Inside a gas-closed prosthetic hook, a piston pulls the finger's lever through this link. Both ends turn on hardened 3 mm pins, 11 mm apart.

At the piston the link works in a slot 3.3 mm wide, whose floor lies 4 mm behind the pin. At the other end it lies on top of the finger's lever. The link tilts between about 10° and 19° from the piston's axis as the finger swings.

The pull is 250 N at most along the link; on opening, a spring pushes back with far less. Slack at the pins shows up about sixfold at the fingertips. The room is closed by a cover but not sealed, so damp gets in, and nobody will oil it. Quantity: 50 a year.

Two holes and a load in line make this a flat bar. Damp and no oil point to stainless steel, and 304 sheet of 3.04 mm leaves 0.26 mm in the 3.3 mm slot, enough to tilt freely without leaning.

The outline is a plain slot shape, 6 mm wide and 17 mm long, cut by laser. Its 3 mm end radius clears the slot's floor by 1 mm at every tilt, because it is centred on the pin.

Laser-cut holes would be too rough for pins, so both are drilled and reamed to 3.03 mm. That keeps the slack small where the finger would magnify it.

Beside a hole 2.97 × 3.04 = 9 mm² of steel remain, so 250 N gives 28 MPa. The bearing pressure on the pin is about the same. Tumbling rounds the edges.

The model, in CadQuery:

```python
"""Hook link."""

import cadquery as cq

SLIP = 0.03
LINK = 11
LINK_T = 3.04
LINK_W = 6
LINK_PIN = 3

result = (
    cq.Workplane("XY")
    .moveTo(LINK / 2, 0)
    .slot2D(LINK + LINK_W, LINK_W)
    .extrude(LINK_T)
    .faces(">Z")
    .workplane(origin=(0, 0, LINK_T))
    .pushPoints([(x, 0) for x in (0, LINK)])
    .hole(LINK_PIN + SLIP)
)
```
